In each leg of a pallet stacker, two load wheels sit in tandem on a rocker that tilts freely over uneven floors. This part is one side of the rocker; a truck has four and we build 200 trucks a year. From the pivot, the wheel axles lie 56 mm ahead and behind and 14 mm lower. The pivot's hub has ends of 28.03 mm diameter, the axles of 12.03, all 6 mm long. The wheels are 80 mm in diameter, and the floor must stay at least 20 mm away. Sideways from the leg's middle, the wheels' spacers end at 31.5 mm and the leg's wall begins at 39.5; a 1.5 mm bush flange must also fit outside the plate. The rocker carries 7.5 kN.

Of the 8 mm beside the wheels, the bush flange takes 1.5. A 6 mm plate leaves 0.5 mm of running clearance to the leg.

Each plate carries 3.75 kN, half of it at each axle. The moment at the pivot is 1.9 kN x 56 mm, about 105 N m. The plate is 50 mm high there, and with the 28 mm hole taken out it sees about 63 MPa, well within S355.

The plate tapers to 28 mm high at its ends, which lie 16 mm beyond the axles, inside the wheels' treads. Its lower edge is 26 mm above the floor.

The outline is laser-cut. The hub's hole is then bored to 28 mm and the axle holes reamed to 12 mm, as all three are press fits. Zinc plating protects it near the floor.

CAD program (CadQuery, mm):

```python
"""Rocker plate."""

import cadquery as cq

SIDES = (-1, 1)
TANDEM = 112
LOAD_WHEEL_D = 80
ROCKER_Z = 54
ROCKER_T = 6
AXLE_END_D = 12
ROCKER_HUB_END = 28


def mirrored(half):
    """The right half of an outline, followed by its left half."""
    return [*half, *[(-x, y) for x, y in reversed(half) if x]]


def make_rocker_plate():
    drop = LOAD_WHEEL_D / 2 - ROCKER_Z
    return (
        cq.Workplane("XY")
        .polyline(mirrored([(TANDEM / 2 + 16, drop - 14), (TANDEM / 2 + 16, drop + 14), (18, 22)]))
        .close()
        .extrude(ROCKER_T)
        .edges("|Z and (<X or >X)")
        .fillet(12)
        .edges("|Z and >Y")
        .fillet(20)
        .faces(">Z")
        .workplane(origin=(0, 0, 0))
        .hole(ROCKER_HUB_END)
        .pushPoints([(s * TANDEM / 2, drop) for s in SIDES])
        .hole(AXLE_END_D)
    )


result = make_rocker_plate()
```
